Design the bottom plate of a sliding spring cage in a prosthetic knee. Datum: the ball screw's axis and the plate's upper face, on which two rods stand.

- The rods are 20 mm left and right, with shoulders of 7.5 mm and M5 studs 11 mm long; lock nuts 6.2 mm high go underneath.
- Round each rod, a spring stands on a flange of 18 mm. Each presses down with up to 2.1 kN.
- Two 5 mm guide shafts, 20 mm ahead and behind, run in bronze bushes 5 × 9 × 8 mm.
- The screw has a collar of 11.5 mm that the plate passes.
- Room: at the end of travel a fixed block, 28 mm wide and centred between the rods, lies 5.5 mm below the datum, and the floor beside it 16.5 mm; above, a carriage comes down to 22 mm. Webs stand 31 mm from centre, rail corners at 24 mm across and 10 mm ahead, and a motor 27 mm behind.
- 100 a year.

The springs stand round the rods that hold the plate, so their force reaches the nuts over a few millimetres and bends the plate little. It is 7075-T6, 4 mm thick. The stud would allow 4.8 mm. At 4 mm the plate stays 1.5 mm above the fixed block at the end of travel, so I stop there.

The guide bushes are 8 mm long, twice the plate. There is no room below, so two bosses of 12.5 mm rise 5 mm above the plate to hold them.

The centre hole is 12.5 mm and clears the screw's collar by 0.5 mm.

In plan the plate has eight sides. It is 59 mm wide across the rods, 1.5 mm from each web, and 53 mm long over the guides. The slanted sides pass the rail corners by 0.8 mm.

It is milled from both sides. The bush seats are bored in one clamping, since they must match the spacing of the shafts, and then reamed to size for the press fit.

The model, in OpenSCAD:

```openscad
// Lower spring plate.
//
// Origin: on the screw's axis, in the plate's underside, 4 mm below the brief's datum; z points up.

$fn = 96;
eps = 0.01;

ROD_X = 20;
GUIDE_Y = 20;
STUD_HOLE = 5.2;
PLATE_CORNERS = [[29.5, 3.5], [6, 26.5]];  // one quarter of the plate's outline
LOWER_PLATE_T = 4;
LOWER_BOSS_H = 5;
BUSH_OD = 9;
BUSH_BOSS_D = 12.5;
SCREW_PASS_D = 12.5;
LEAD_IN = 0.3;
SIDES = [1, -1];
RODS = [for (side = SIDES) [side * ROD_X, 0]];
GUIDES = [for (side = SIDES) [0, side * GUIDE_Y]];

thickness = LOWER_PLATE_T;
boss_top = LOWER_PLATE_T + LOWER_BOSS_H;
centre_d = SCREW_PASS_D;
rod_d = STUD_HOLE;

quarter = PLATE_CORNERS;
half = concat(quarter, [for (i = [len(quarter) - 1 : -1 : 0]) [-quarter[i][0], quarter[i][1]]]);

module hole(diameter, height) {
    translate([0, 0, -eps])
        cylinder(d = diameter, h = height + 2 * eps);
}

module bush_hole() {
    hole(BUSH_OD, boss_top);
    translate([0, 0, boss_top - LEAD_IN])
        cylinder(r1 = BUSH_OD / 2, r2 = BUSH_OD / 2 + LEAD_IN + eps, h = LEAD_IN + eps);
}

difference() {
    union() {
        linear_extrude(thickness)
            polygon(concat(half, [for (p = half) -p]));
        for (place = GUIDES)
            translate(place)
                cylinder(d = BUSH_BOSS_D, h = boss_top);
    }
    hole(centre_d, thickness);
    for (place = RODS)
        translate(place)
            hole(rod_d, thickness);
    for (place = GUIDES)
        translate(place)
            bush_hole();
}
```
